- A robot's suspension arm swings on this pin, 8.2 degrees each way, many times a day.
- The arm has two dry polymer bushes of 12 mm bore, 15 mm long, their middles 57 mm apart.
- Two bracket cheeks, each 4 mm thick, stand 72.6 mm apart inside. The outboard one has a 12 mm reamed hole, the inboard one a 10 mm hole.
- The pin must not turn or creep endways, and must not squeeze the cheeks together.
- Load: 1,500 N upward, shared by the bushes, with 400 N sideways at the floor, 94 mm below the axis.
- Outboard, a wheel turns 5.7 mm from the cheek's outer face. It is fitted after the pin and comes off before it. With the wheel on, tools reach the inboard side only.
- Wet floors and cleaning agents; no grease.
- Yearly need: 6,000.

Dry bushes want a smooth surface that stays free of rust, so the pin is 304 bar, ground centreless to 11.96 mm. Plating could wear through where the bushes rub.

The sideways force adds 400 x 94/57 = 660 N to one bush's 750 N and takes as much off the other's. The cheeks' middles are 76.6 mm apart, so the cheek nearer the loaded bush bears (1,410 x 66.8 + 90 x 9.8)/76.6 = 1,240 N. At 9.8 mm from that cheek's middle this makes 12.2 N m, or 77 MPa where the 12 mm section is bored for the M6 thread.

Since only the inboard side can be reached once the wheel is on, the pin goes in from outboard before the wheel and is held at its inboard end. A 9.96 mm spigot enters the 10 mm hole, and an M6 thread in it takes a screw with a washer. The spigot is 3.5 mm long in a 4 mm cheek, so the washer pulls the shoulder tight instead of bottoming on the pin. The other end slides freely in its hole, so the cheeks aren't drawn together. At 81 mm long, it stands only 0.9 mm past the outer cheek.

The part in CadQuery (millimetres):

```python
"""Pivot pin."""

import math
import cadquery as cq

ROCKER_W = 70
PIVOT_D = 12
PIVOT_SPIGOT = 10
BUSH_FLANGE = 1
BRACKET_T = 4
END_PLAY = 0.3
CHEEK_X = ROCKER_W / 2 + BUSH_FLANGE + END_PLAY

END_THREAD = 18
POST_DRILL = 23
TAPPED_END = [(0, POST_DRILL + 2.5 / math.tan(math.radians(59))), (2.5, POST_DRILL), (2.5, END_THREAD), (3, END_THREAD), (3, 0)]  # M6
PIVOT_SHOULDER = BRACKET_T - 0.5  # the spigot ends inside the cheek, so that the washer draws the shoulder tight
PIVOT_L, PIVOT_R, PIVOT_SPIGOT_R = PIVOT_SHOULDER + 2 * CHEEK_X + BRACKET_T + 0.9, (PIVOT_D - 0.04) / 2, (PIVOT_SPIGOT - 0.04) / 2
PIVOT_PROFILE = [(PIVOT_SPIGOT_R - 0.5, 0), (PIVOT_SPIGOT_R, 0.5), (PIVOT_SPIGOT_R, PIVOT_SHOULDER), (PIVOT_R - 0.3, PIVOT_SHOULDER), (PIVOT_R, PIVOT_SHOULDER + 0.3)]

pin = (
    cq.Workplane("XZ")
    .polyline([*TAPPED_END, *PIVOT_PROFILE, (PIVOT_R, PIVOT_L), (0, PIVOT_L)])
    .close()
    .revolve(360, (0, 0, 0), (0, 1, 0))
)

result = pin
```
